This upright forms the right side of a bench instrument's frame: it guides a sliding table, holds one end of a gantry and hinges a door, while 140 N of pressing force closes between table and gantry through it and the left upright. With x from the housing's rear face and z from the bench, it stands against the side of a base plate (z 25.5 to 37.5), meets an 8 mm gantry plate centred on x 176 from z 235 to 440, and carries a rail along z 76 from x 90 to 350, with seven M3 screws 40 mm apart. The door pivots on an M6 screw at (80, 168), the back panel is screwed on at x 3, z 150, 290 and 432, and two 1.5 mm covers lie flat on the outer face, the rear one fixed with M4 at (60, 55) and (300, 55), the front one at (313, 400). The inner face also takes a splash guard on three M3 screws at z 139, x 75, 187 and 299, the open door's stop on an M5 stud at (257.1, 262.7) and the post of the door's spring on an M4 stud at (120, 425). Build rate: 300 a year.

Rail, gantry and door must stay true to each other, so one milled plate carries them all. Aluminium 6061-T6, 8 mm thick and anodised, is enough: M4 threads in its rear edge keep 2 mm of metal on each side, and the door's M6 thread is eight turns long.

The plate reaches from z 27 to 440. Its upper part ends at x 330, but below z 118 it runs on to x 350, so the rail is backed over its full length. The inside corner has a 6 mm radius for the cutter.

Screws into base and gantry sit in counterbores that leave 3.6 mm under the head. The 4 mm heads then end 0.4 mm below the outer face, and the covers lie flat. Two 4 mm dowels to the base and two to the gantry fix the position; their holes here are reamed to 3.98 mm for a press fit. At (313, 400) the thread is countersunk for a flush cover screw.

The model, in FreeCAD:

```python
"""Right wall."""

from math import cos, radians, sin

import FreeCAD as App
import Part
from FreeCAD import Vector

X, Y = Vector(1, 0, 0), Vector(0, 1, 0)
PITCH = {3: 0.5, 4: 0.7, 5: 0.8, 6: 1, 8: 1, 10: 1}  # M8 and M10 are fine
CLEAR = {3: 3.4, 4: 4.5, 5: 5.5, 6: 6.6}
HEAD_ROOM = {3: 6, 4: 7.5}
SHEET = 1.5
BEND = 3
HALF = 255
FLOOR = 24
SILL_Z = 123
SEAM_SCREWS = (340, 306), (313, 400)  # left, right
SEAT_RELIEF = 0.3  # behind the cover, so that the flush head bears on the sheet
PLATE = 8
BASE_T = 12
WALL_TOP = 440
DOWEL_SEAT = 3.98
BASE_Z = FLOOR + SHEET + BASE_T
MID, CHAMBER = 64, 363
RIGHT = MID + CHAMBER / 2
WALL_FRONT, RIGHT_FRONT = 350, 330
GANTRY_X = 180
GUARD_X = (55, 319)
GUARD_Z = (129, 144)
RAIL_PITCH = 40
TABLE_RAIL_Z = 76
PIVOT = Vector(80, RIGHT, 168)
DOOR_SWING = 23
ARM_W = 26
SPRING_HIGH = Vector(120, RIGHT, 425)


def way(angle):
    return Vector(cos(radians(angle)), 0, sin(radians(angle)))


def rail_holes(length):
    count = (length - 12) // RAIL_PITCH + 1
    return [(k - (count - 1) / 2) * RAIL_PITCH for k in range(count)]


RAIL_BOLTS = [Vector(220 + x, RIGHT, TABLE_RAIL_Z) for x in rail_holes(260)]
EDGE_BOLTS = [Vector(x, RIGHT, BASE_Z - 5) for x in (60, 200, 320)]
GANTRY_BOLTS = [Vector(GANTRY_X - PLATE / 2, RIGHT, z) for z in (250, 340, 425)]
REAR_BOLTS = [Vector(2 * SHEET, RIGHT + PLATE / 2, z) for z in (150, 290)]
EAVE_BOLTS = [Vector(2 * SHEET, RIGHT + PLATE / 2, WALL_TOP - 8)]
SIDE_BOLTS = [Vector(x, HALF - SHEET, 55) for x in (60, 300)]
EDGE_PINS = [Vector(x, RIGHT, BASE_Z - 5) for x in (80, 300)]
GANTRY_PINS = [Vector(GANTRY_X - PLATE / 2, RIGHT, z) for z in (275, 400)]
GUARD_BOLTS = [Vector(sum(GUARD_X) / 2 + x, RIGHT, GUARD_Z[1] - 5) for x in (-112, 0, 112)]
SEAM_BOLTS = [Vector(SEAM_SCREWS[1][0], HALF - SHEET, SEAM_SCREWS[1][1])]
BUFFERS = [PIVOT + way(DOOR_SWING) * 200 + way(DOOR_SWING + 90) * (ARM_W / 2 + 5)]


def bore(places, d, start, end, axis=Y):
    return [Part.makeCylinder(d / 2, end - start, p + axis * start, axis) for p in places]


def tapped(places, d, depth):
    """Blind threads; the drill goes on past them."""
    return bore(places, d, 0, depth, X) + bore(places, d - PITCH[d], 0, depth + 3 * PITCH[d], X)


def counterbored(places, d, grip, thickness=PLATE):
    return bore(places, CLEAR[d], 0, thickness) + bore(places, HEAD_ROOM[d], grip, thickness)


def countersunk(places, y):
    """Seats for M4 countersunk heads that end flush at y."""
    return [Part.makeCone(2, 4.5, 2.5, p + Y * (y - 2.5), Y) for p in places]


r = 6
corner = Vector(RIGHT_FRONT, RIGHT, SILL_Z - 5)
centre = corner + Vector(r, 0, r)
outline = Part.makePolygon([
    corner + Vector(r, 0, 0),
    Vector(WALL_FRONT, RIGHT, SILL_Z - 5),
    Vector(WALL_FRONT, RIGHT, FLOOR + BEND),
    Vector(2 * SHEET, RIGHT, FLOOR + BEND),
    Vector(2 * SHEET, RIGHT, WALL_TOP),
    Vector(RIGHT_FRONT, RIGHT, WALL_TOP),
    corner + Vector(0, 0, r),
])
arc = Part.Arc(corner + Vector(0, 0, r), centre + way(225) * r, corner + Vector(r, 0, 0)).toShape()
wall = Part.Face(Part.Wire(outline.Edges + [arc])).extrude(Y * PLATE)

holes = counterbored(GANTRY_BOLTS, 4, 3.6)
holes += tapped(REAR_BOLTS + EAVE_BOLTS, 4, 10)
holes += bore(GANTRY_PINS, DOWEL_SEAT, 0, PLATE)
holes += bore(RAIL_BOLTS + GUARD_BOLTS, 3, 0, PLATE)
holes += bore([PIVOT], 6, 0, PLATE)
holes += bore(BUFFERS, 5, 0, PLATE)
holes += bore([SPRING_HIGH], 4, 0, PLATE)
holes += counterbored(EDGE_BOLTS, 4, 3.6)
holes += bore(EDGE_PINS, DOWEL_SEAT, 0, PLATE)
holes += bore(SEAM_BOLTS + SIDE_BOLTS, 4, -PLATE, 0)
holes += countersunk(SEAM_BOLTS, SHEET - SEAT_RELIEF)
for hole in holes:
    wall = wall.cut(hole)

result = wall.removeSplitter()
Part.show(result)
```
